A four-pole generator turning at 1,500 rpm needs the winding that delivers its 400/230 V, 50 Hz, 476 A a phase, with a loaded neutral. It lies in a laminated core 350 mm long with a 360 mm bore and 48 slots, each 13 mm wide and 38 mm deep from a radius of 183 mm. The 356 mm rotor is slid through the bore afterwards. Outside the core, the frame's inner radius is 290 mm; the nearest castings are 124 mm ahead of the core and 134 mm behind it. Cooling air must flow round both ends. The maker builds 200 generators a year.

Twelve conductors a slot in four parallel paths give 48 x 12 / (2 x 3 x 4) = 24 turns a phase. At 230 V that needs about 0.052 Wb a pole, a mean of 0.53 T in the bore, which suits laminated steel. The phases are joined in star to give a neutral. The coils span two-thirds of a pole, eight slots of twelve, which cancels the third harmonic that would load that neutral.

The copper is wound into aramid liners and varnished. With half of each slot filled, a conductor has about 20 mm² for 119 A: 6 A/mm².

The heads begin 15 mm from the core and end at 95 mm, 29 mm short of the nearer casting. They lie between radii of 184 and 240 mm: 4 mm outside the bore, so the rotor passes, and 50 mm inside the frame for air.

The model, in FreeCAD:

```python
"""Stator winding. Three phases in star, two-thirds pitch, four paths, twelve conductors a slot, in liners of aramid paper."""

import FreeCAD as App
import Part
from FreeCAD import Vector

Z = Vector(0, 0, 1)
CORE_L = 350
STATOR_BORE = 360
SLOTS = 48
SLOT_W = 13
SLOT_H = 38
SLOT_LIP = 1.5
SLOT_WEDGE_T = 1.5
SLOT_R = STATOR_BORE / 2 + SLOT_LIP
STATOR_HEAD_R = 240


def turned(profile):
    """Revolves a closed profile of (radius, height)."""
    points = [Vector(r, 0, z) for r, z in profile]
    face = Part.Face(Part.makePolygon(points + points[:1]))
    return face.revolve(Vector(0, 0, 0), Z, 360)


def slots(count, radius, w, h, start, end):
    bar = Part.makeBox(h, w, end - start, Vector(radius, -w / 2, start))
    return [bar.rotated(Vector(0, 0, 0), Z, i * 360 / count) for i in range(count)]


inner = SLOT_R + SLOT_WEDGE_T
heads = []
for z in (-95, CORE_L + 15):
    heads.append(turned([(inner + 1, z), (inner + 45, z), (STATOR_HEAD_R, z + 12), (STATOR_HEAD_R, z + 68), (inner + 45, z + 80), (inner + 1, z + 80)]))
bars = slots(SLOTS, inner, SLOT_W, SLOT_H, -15, CORE_L + 15)

result = heads[0].multiFuse(heads[1:] + bars).removeSplitter()
Part.show(result)
```
